Compressed air drives reagent out of a 50 mL laboratory tube. Its cap must hold the pressure and pass one air line and one liquid line. Datum: the plane of the tube's rim, on the axis; z up.

- Tube: 29.4 mm neck; trapezoid thread 31.6 mm over the crests, 3 mm pitch, from 3 to 12 mm below the rim.
- A separate seal insert sits between rim and cap: flange 29.7 mm across, z 0 to 3, with a 21 mm bore.
- Air: M5 fitting, 10 mm across flats. Liquid: 1.6 mm line in a flat-bottom 1/4-28 port, 8 mm deep.
- The cap hangs in a 34.6 mm hole in a 3 mm shelf; neighbours are 54 mm away.
- Pressure: 3.5 bar, which pushes the 27.4 mm mouth with 206 N.
- Unscrewed by hand, often, with wet gloves; solvents.
- 120 a year.

Frequent use and solvents would wear a printed thread, and 120 a year don't pay for a mould. I turn the cap from 6061-T6 and anodise it. Thread, insert seat and hanging spigot are cut in one chucking, so they share an axis.

The thread copies the tube's profile with 0.4 mm more on the diameters. A relief above it gives the tool room to run out.

Both ports must open inside the insert's 21 mm bore. The air port stands 8 mm off the axis and the line 7 mm on the other side, which leaves room for a spanner on the fitting. The top is 9.5 mm thick, so the 8 mm liquid port keeps a 1.5 mm floor for its ferrule.

Outside, a 34.2 mm spigot centres the cap in the shelf. The 36 mm body rests on a 0.7 mm ledge all round, enough for a hanging weight. It is plain outside, so its grip in wet gloves must be tested.

CAD program (FreeCAD, mm):

```python
"""Reagent cap. Screws on a 50 mL tube; air comes in at one port of its top, the dip line leaves by the other. Origin: its shoulder."""

import math
import FreeCAD as App
import Part
from FreeCAD import Vector

UP = Vector(0, 0, 1)
LEAD_IN = 0.5
EDGE_BREAK = 0.3
CAP_D = 36
CAP_H = 25.5
CAP_SPIGOT = 34.2
CAP_DROP = 4
CAP_AIR = 8
CAP_LINE = 7
CAP_CEILING, CAP_SEAT, CAP_RELIEF = 16, 3, 4.5
TUBE_NECK = 29.4
RIM_Z = CAP_CEILING - CAP_SEAT
NECK_CREST, NECK_PITCH, NECK_ANGLE, NECK_TIP, NECK_THREAD = 31.6, 3, 30, 0.9, (3, 12)  # the tubes' moulded trapezoid thread, measured down from the rim
CAP_CORE, CAP_ROOT, CAP_GROOVE = TUBE_NECK + 0.4, NECK_CREST + 0.4, NECK_TIP + 0.2  # its counterpart in the cap
CAP_THREAD_Z = RIM_Z - NECK_THREAD[1] - 3 * NECK_PITCH + 0.15  # the groove starts here; the tube's thread bears on its lower flank
LINE_HOLE = 1.8
PORT_D = 6.35
PORT_CORE = 5.45
PORT_THREAD = 6.5
PORT_DEPTH = 8


def outline(corners):
    """A closed wire through corners (x, z) on the XZ plane."""
    points = [Vector(x, 0, z) for x, z in corners]
    return Part.makePolygon(points + points[:1])


def turned(profile):
    """Revolves corners (radius, z) about z."""
    return Part.Face(outline(profile)).revolve(Vector(0, 0, 0), UP, 360)


def holes(shape, points, way, d, depth):
    """Plain holes that start on a face which looks along way."""
    for p in points:
        shape = shape.cut(Part.makeCylinder(d / 2, depth, p, way * -1))
    return shape


def liquid_port(shape, point, way):
    """The nut presses its ferrule on the flat floor, and the ferrule grips the line."""
    shape = holes(shape, [point], way, PORT_D, PORT_THREAD)
    return holes(shape, [point], way, PORT_CORE, PORT_DEPTH)


def neck_thread(root, crest, tip, z, turns, pitch=NECK_PITCH):
    """A right-hand trapezoid ridge that rises from z on the x axis, as a list of single turns."""
    foot = tip / 2 + abs(crest - root) / 2 * math.tan(math.radians(NECK_ANGLE / 2))
    path = Part.Wire(Part.makeHelix(pitch, pitch, crest / 2))
    profile = outline([(root / 2, -foot), (crest / 2, -tip / 2), (crest / 2, tip / 2), (root / 2, foot)])
    turn = path.makePipeShell([profile], True, True)
    return [turn.translated(Vector(0, 0, z + k * pitch)) for k in range(turns)]


r, spigot, core, relief = CAP_D / 2, CAP_SPIGOT / 2, CAP_CORE / 2, CAP_ROOT / 2 + 0.2
seat, mouth = CAP_CEILING - CAP_SEAT, relief - core
cap = turned([(relief, -CAP_DROP), (spigot - EDGE_BREAK, -CAP_DROP), (spigot, EDGE_BREAK - CAP_DROP), (spigot, 0), (r, 0), (r, CAP_H - LEAD_IN), (r - LEAD_IN, CAP_H), (0, CAP_H),
              (0, CAP_CEILING), (core, CAP_CEILING), (core, seat), (relief, seat), (relief, seat - CAP_RELIEF), (core, seat - CAP_RELIEF), (core, mouth - CAP_DROP)])
for turn in neck_thread(CAP_CORE - 0.4, CAP_ROOT, CAP_GROOVE, CAP_THREAD_Z, 6):
    cap = cap.cut(turn)
cap = holes(cap, [Vector(0, CAP_AIR, CAP_H)], UP, 5, CAP_H - CAP_CEILING)
cap = holes(cap, [Vector(0, -CAP_LINE, CAP_H)], UP, LINE_HOLE, CAP_H - CAP_CEILING)
cap = liquid_port(cap, Vector(0, -CAP_LINE, CAP_H), UP)

result = cap
Part.show(result)
```
